- Axle of one planet gear in a robot joint's carrier.
- Zero is the front face of the carrier plate's web; distances run forward.
- Plate: 3 mm H7 hole, 1.8 mm through, aluminium; the pin must stay fixed here and can't be allowed to creep. At least 2 mm is free behind the plate.
- Gear bearing: bore 3, from 1.7 to 5.7; inner ring 5.2 outside, to be kept off the plate.
- Flange: 3 mm H7 blind hole, from 5.9 to 7.6, aluminium. It is pushed over three pins at once, last of all.
- Load: 121 N sideways at 3.7, at peak torque.
- Quantity: 6,000 a year, three to a joint.

One straight 3 mm pin can't serve here, because each of its three neighbours wants a different fit. The pin is therefore ground in steps: 3.014 mm at the foot, pressed into the plate; 3.004 mm under the bearing; 2.98 mm at the nose, so that the flange slides over all three pins together.

The foot's size is set by creep. An H7 hole may be 3.010 mm wide, which would leave a 3.01 mm foot no press at all, and at 80 °C the aluminium hole has grown 0.002 mm more than the steel. The foot is therefore ground to 3.014 to 3.020 mm (s6), which keeps at least 0.004 mm of press when cold and 0.002 mm when hot.

A 4.6 mm collar, 1.7 mm long, does two jobs. It stops the pin on the plate when it is pressed in, and it sets the bearing's distance. It stays inside the 5.2 mm inner ring, so it can't rub on the shield.

Held at both ends over 7.55 mm, the pin sees 121 × 4.6 × 2.95/7.55 = 217 N mm, or 82 MPa. Pre-hardened 42CrMo4 carries that easily and can be turned and ground with no heat treatment to bend it. Both ends are chamfered 0.3 mm to find their holes, and the nose stops 0.2 mm short of its hole's reamed depth.

CAD program (build123d, mm):

```python
"""Planet pin. z is the depth behind the output flange's front face: the brief's zero is at z = 12.7, and its distances run toward -z."""

import math
from build123d import *

OUTPUT_BEARING = (35, 44, 5, 38, 41.8, None)  # 6707ZZ C3
PLANET_BEARING = (3, 10, 4, 5.2, None, (11.5, 1))  # F623ZZ
PIN_PRESS = 0.004
BEARING_W = OUTPUT_BEARING[2]
PIN_D = PLANET_BEARING[0]
FACE_WIDTH = PLANET_BEARING[2]
PLANET_PLAY = 0.2
FRONT_BEARING_Z = 1.8
GEAR_FRONT = FRONT_BEARING_Z + BEARING_W
PLANET_Z = GEAR_FRONT + PLANET_PLAY
POST_END = 12.7
PLATE_WEB_Z = 14.5
PIN_Z = 5.3
PIN_EDGE = 0.3
COLLAR_R = 2.3
PIN_NOSE_R, PIN_SEAT_R, PIN_FOOT_R = (PIN_D - 0.02) / 2, (PIN_D + PIN_PRESS) / 2, (PIN_D + 0.014) / 2  # slides into the flange, carries the bearing, is pressed into the plate (s6: ground +0.006/0)
PLANET_PIN = [(0, PIN_Z), (PIN_NOSE_R, PIN_Z, PIN_EDGE), (PIN_NOSE_R, PLANET_Z), (PIN_SEAT_R, PLANET_Z), (PIN_SEAT_R, PLANET_Z + FACE_WIDTH),
              (COLLAR_R, PLANET_Z + FACE_WIDTH), (COLLAR_R, POST_END), (PIN_FOOT_R, POST_END), (PIN_FOOT_R, PLATE_WEB_Z + PIN_EDGE, PIN_EDGE), (0, PLATE_WEB_Z + PIN_EDGE)]


def contour(corners):
    """The points of a turned outline, with its chamfers cut."""
    points = []
    for k, (r, z, *size) in enumerate(corners):
        if not size:
            points.append((r, z))
            continue
        for other in (corners[k - 1], corners[(k + 1) % len(corners)]):
            share = size[0] / math.dist((r, z), other[:2])
            points.append((r + (other[0] - r) * share, z + (other[1] - z) * share))
    return points


def half_section(corners):
    with BuildSketch(Plane.XZ) as section:
        Polygon(*contour(corners), align=None)
    return section.sketch


with BuildPart() as pin:
    revolve(half_section(PLANET_PIN), Axis.Z)

result = pin.part
```
